Back half of a kick piano that plugs in between the two sides of a baby walker. Seen from behind: origin at the centre of the joint plane, y up, z rearward (mm).

- Front half: 270 x 140, with stubs 64 high at y = 10 out to x = ±165.6; screw bosses at (±118, ±57), (±58, 57), (0, -58), (±150, 30), (±150, -10).
- Sides: inner faces at x = ±136, with a collar 8 deep to latch behind. A parent must release it by hand. The openings for the stubs are 37.3 thick, and the front fills 15 of it.
- Keys: pins' rear at z = -8.6, y = 13, x = 0, ±48, ±96. Stop their tabs (z = -10.6, y = -59, x = ±24, ±72) after 3 mm. Kick: 100 N.
- Board: rear face z = 1.6, pressed at (-115, -23) and (114, -23).
- Speaker: rear z = -7.8, at (0, 42).
- Two AA cells, 14.5 x 50.5 at most, side by side at y = 41. Contact strips stand 29.2 from the middle; their leaves may bend 1.5.
- Door: 80 x 36 x 2.3 at (2.5, 41), with an end tab and an M3 insert at x = 37.5.
- 100,000 a year.

Most of this piece is support for things that get kicked or pushed. It is an ABS injection moulding, 22 mm deep, with 2.2 mm walls and a lip that enters the front half.

Hollow posts rise past the joint plane. Five end 0.2 mm behind the key pins and keep them in their forks. Four stop the key tabs after 3 mm, so a kick ends in the housing and not on the board. Two shorter ones back the board near the button and the switch.

Near each end the rear wall is slit to leave a tongue 20 mm wide and 35 mm long, with a 1.2 mm barb that catches behind the side's collar. Pressed on its raised pad, 14 mm from the root, it lets go at a strain of 3 x 2.2 x 1.2 / (14 x (3 x 29 - 14)) = 0.8 %, low enough for repeated use.

The battery bay is 31 mm wide. A rib, 6.5 mm high, stands 26 mm from its middle at each end, behind the contact leaves, and stops a thrown cell before they bend too far.

The model, in FreeCAD:

```python
"""Piano back."""

import FreeCAD as App
import Part
from FreeCAD import Vector
from math import cos, radians, sin, sqrt, tan

DRAFT, CORE_DRAFT, WALL, RIB, LIP_H, PLAY = 1.5, 0.6, 2.2, 1.4, 1.6, 0.2
CLEAR_D = 3.2
WELL_D = 6.4
WELL_FLOOR = 2
SHELL_H = 16
RAIL_Y = 184
RELIEF_SLOPE = 30
UPRIGHT_Y = RAIL_Y - 2 * SHELL_H
PIANO_L = 270
PIANO_W = 140
FRONT_H = 15
BACK_H = 22
PIANO_EDGE = 6
STUB_Y = 10
STUB_W = 64
STUB_END = UPRIGHT_Y + SHELL_H - WALL - PLAY
COLLAR_L = 8
PIANO_END = [(PIANO_L / 2, -PIANO_W / 2, 22), (PIANO_L / 2, STUB_Y - STUB_W / 2, 1), (STUB_END, STUB_Y - STUB_W / 2, 8),
             (STUB_END, STUB_Y + STUB_W / 2, 8), (PIANO_L / 2, STUB_Y + STUB_W / 2, 1), (PIANO_L / 2, PIANO_W / 2, 22)]
PIANO_OUTLINE = PIANO_END + [(-x, y, radius) for x, y, radius in PIANO_END[::-1]]
PIANO_SCREWS = [(x, y) for x in (-118, 118) for y in (-57, 57)] + [(-58, 57), (58, 57), (0, -58)]
PIANO_SCREWS += [(x, STUB_Y + y) for x in (-150, 150) for y in (-20, 20)]
TONGUE_ROOT = 115
TONGUE_TIP = 150
TONGUE_W = 20
TONGUE_SLIT = 1.5
TONGUE_PAD = 129
LATCH = 1.2
KEY_PITCH = 48
KEY_L = 64
KEY_PIN = 4
KEY_TRAVEL = 3
KEY_XS, FORK_XS = [KEY_PITCH * (i - 1.5) for i in range(4)], [KEY_PITCH * (i - 2) for i in range(5)]
CEILING = FRONT_H - WALL
HINGE_Y = 13
HINGE_Z = CEILING - WALL
TAB_Y = -KEY_L - 8
BOARD_Y = -23
BOARD_T = 1.6
BUTTON_X = 115
SWITCH_X = -114
SPEAKER_Y = 42
SPEAKER_H = 5
CELL_L = 50.3
CELL_PITCH = 15.2
BAY_Y = 41
BAY_W = 31
BAY_FLOOR = 5
STRIP_T = 0.3
TAIL_W = 4
LEAF_L = 8
LEAF_R = 0.9
LEAF_BEND = 160
LEAF_PRESS = 1
STOP_X, STOP_T, STOP_H = 26, 1.6, 6.5  # a rib behind the leaves' tips stops a cell that is pushed or thrown against them
CONTACT_X = CELL_L / 2 - LEAF_PRESS + (LEAF_R + STRIP_T) * (1 - cos(radians(LEAF_BEND))) + LEAF_L * sin(radians(LEAF_BEND))
DOOR_L, DOOR_W, DOOR_T, DOOR_X, DOOR_SCREW_X, DOOR_TAB_W = 80, 36, 2.3, 2.5, 37.5, 12
DOOR_SCREW_L = 8
INSERT_D = 4
WASHER_D = 6
WASHER_T = 0.5
DOOR_Z, DOOR_HINGE_X = BACK_H - DOOR_T, DOOR_X - DOOR_L / 2


def oblong(length, width, radius, x=0, y=0):
    return [(x + i * length / 2, y + j * width / 2, radius) for i, j in ((-1, -1), (1, -1), (1, 1), (-1, 1))]


def outline(corners, inset=0, z=0):
    """A closed wire through square corners (x, y, radius), given counterclockwise."""
    arcs = []
    for i, (x, y, radius) in enumerate(corners):
        corner = Vector(x, y, z)
        back_dir = (Vector(*corners[i - 1][:2], z) - corner).normalize()
        next_dir = (Vector(*corners[(i + 1) % len(corners)][:2], z) - corner).normalize()
        turn = next_dir.cross(back_dir).z  # 1 at an outer corner, -1 at an inner one
        center = corner + (back_dir + next_dir) * radius
        r = radius - turn * inset
        start = center - next_dir * r
        middle = center - (back_dir + next_dir) * (r / sqrt(2))
        end = center - back_dir * r
        arcs.append((start, middle, end))
    edges = []
    for i, (start, middle, end) in enumerate(arcs):
        following = arcs[(i + 1) % len(arcs)][0]
        edges += [Part.Arc(start, middle, end).toShape(), Part.LineSegment(end, following).toShape()]
    return Part.Wire(edges)


def pad(corners, root, tip, inset=0, angle=CORE_DRAFT):
    """A drafted block or pocket, with that outline at the height root."""
    shrink = abs(tip - root) * tan(radians(angle))
    wires = [outline(corners, inset, root), outline(corners, inset + shrink, tip)]
    return Part.makeLoft(wires, True, True)


def pillow(corners, height, edge, inset=0):
    """The round-edged body of a half shell; with an inset, the room in it."""
    body = pad(corners, 0, height - inset, inset, DRAFT)
    top = max(body.Faces, key=lambda face: face.CenterOfMass.z)
    return body.makeFillet(edge - inset, top.Edges)


def post(d, root, tip, bore=0):
    """A drafted post, sleeve or core pin, d across at the height root."""
    height = abs(tip - root)
    shrink = height * tan(radians(CORE_DRAFT))
    base, direction = Vector(0, 0, root), Vector(0, 0, tip - root)
    pin = Part.makeCone(d / 2, d / 2 - shrink, height, base, direction)
    if bore:
        pin = pin.cut(Part.makeCone(bore / 2, bore / 2 + shrink, height, base, direction))
    return pin


def place(part, points):
    """Copies of the part at those points."""
    return [part.translated(Vector(x, y, 0)) for x, y in points]


def with_seats(body, screws, height, floor=WELL_FLOOR):
    """A half shell with its screw wells."""
    body = body.fuse(place(post(WELL_D + 2 * RIB, height - WALL / 2, 0), screws))
    body = body.cut(place(post(WELL_D, height + 1, floor), screws))
    return body.cut(place(Part.makeCylinder(CLEAR_D / 2, height), screws))


def shell(corners, height, edge, screws):
    """A half shell with wells and a lip."""
    half = pillow(corners, height, edge).cut(pillow(corners, height, edge, WALL))
    down = Vector(0, 0, -LIP_H)
    lip = Part.Face(outline(corners, WALL / 2 + 0.1)).extrude(down).cut(Part.Face(outline(corners, WALL)).extrude(down))
    return with_seats(half.fuse(lip), screws, height)


def door_outline(grow=0):
    return oblong(DOOR_L + 2 * grow, DOOR_W + 2 * grow, 3 + grow, DOOR_X, BAY_Y)


def tab_window():
    return pad(oblong(8.4, DOOR_TAB_W + 1, 0.5, DOOR_HINGE_X, BAY_Y), DOOR_Z - 3, BACK_H - WALL)


bay, roof = oblong(2 * CONTACT_X + 0.4, BAY_W, 0.8, y=BAY_Y), BACK_H - WALL / 2
catch = UPRIGHT_Y - SHELL_H + COLLAR_L + PLAY
# a barb and a finger pad on each tongue; pressed, it lets the piano out of the upright
profile = [(catch, BACK_H), (TONGUE_TIP, BACK_H), (catch + 0.6, BACK_H + LATCH), (catch, BACK_H + LATCH), (catch, BACK_H)]
barb = Part.Face(Part.makePolygon([Vector(x, STUB_Y - TONGUE_W / 2, z) for x, z in profile])).extrude(Vector(0, TONGUE_W, 0))
barbs = [barb, pad(oblong(10, TONGUE_W - 4, 4, TONGUE_PAD, STUB_Y), BACK_H, BACK_H + 0.6, angle=RELIEF_SLOPE)]
barbs += [part.mirror(Vector(0, 0, 0), Vector(1, 0, 0)) for part in barbs]

tongue = Part.makeBox(TONGUE_TIP - TONGUE_ROOT, TONGUE_W, WALL,
                      Vector(TONGUE_ROOT, STUB_Y - TONGUE_W / 2, BACK_H - WALL))
slit = Part.makeBox(TONGUE_TIP + TONGUE_SLIT - TONGUE_ROOT, TONGUE_W + 2 * TONGUE_SLIT, WALL,
                    Vector(TONGUE_ROOT, STUB_Y - TONGUE_W / 2 - TONGUE_SLIT, BACK_H - WALL)).cut(tongue)
slits = [slit, slit.mirror(Vector(0, 0, 0), Vector(1, 0, 0))]

back = shell(PIANO_OUTLINE, BACK_H, PIANO_EDGE, PIANO_SCREWS).cut(slits).fuse(barbs)
# keep the keys' pins in their forks
back = back.fuse(place(post(7, roof, KEY_PIN / 2 + PLAY - HINGE_Z, 4), [(x, HINGE_Y) for x in FORK_XS]))
# stop the keys
back = back.fuse(place(post(7, roof, KEY_TRAVEL - HINGE_Z, 4), [(x, HINGE_Y + TAB_Y) for x in KEY_XS]))
# back the board at the mode button and the switch
back = back.fuse(place(post(7, roof, BOARD_T + PLAY, 4), [(-BUTTON_X, BOARD_Y), (8 - SWITCH_X, BOARD_Y)]))

back = back.fuse(pad(door_outline(WALL), roof, DOOR_Z - 2))
back = back.fuse(pad(bay, DOOR_Z - 1, BAY_FLOOR - WALL, -WALL))
back = back.cut(pad(door_outline(PLAY), BACK_H, DOOR_Z))
back = back.cut(pad(bay, DOOR_Z, BAY_FLOOR))
# ribs that keep the contacts upright and stop their leaves
stop = pad(oblong(STOP_T, BAY_W + 1, 0.2), BAY_FLOOR, BAY_FLOOR + STOP_H)
back = back.fuse(place(stop, [(x, BAY_Y) for x in (-STOP_X - STOP_T / 2, STOP_X + STOP_T / 2)]))
# slots for their tails
slot = Part.makeBox(1.2, TAIL_W + PLAY, 2 * BAY_FLOOR, Vector(-0.6, -(TAIL_W + PLAY) / 2, -BAY_FLOOR))
back = back.cut(place(slot, [(i * (CONTACT_X - 0.6), BAY_Y + j * CELL_PITCH / 2) for i in (-1, 1) for j in (-1, 1)]))
# keeps the speaker in its seat if a knock breaks the glue
back = back.fuse(place(post(12, BAY_FLOOR - 1, SPEAKER_H + 2 * PLAY - CEILING, 9), [(0, SPEAKER_Y)]))

door_screw = [(DOOR_SCREW_X, BAY_Y)]
back = back.fuse(place(post(2 * INSERT_D + 0.4, DOOR_Z - 1, BACK_H - DOOR_SCREW_L - 3), door_screw))
back = back.cut(place(post(WASHER_D + 3 * PLAY, DOOR_Z, DOOR_Z - WASHER_T), door_screw))
back = back.cut(place(post(INSERT_D + 0.04, DOOR_Z, BACK_H - DOOR_SCREW_L - 1.5), door_screw))
back = back.cut(tab_window())

result = back.removeSplitter()
Part.show(result)
```
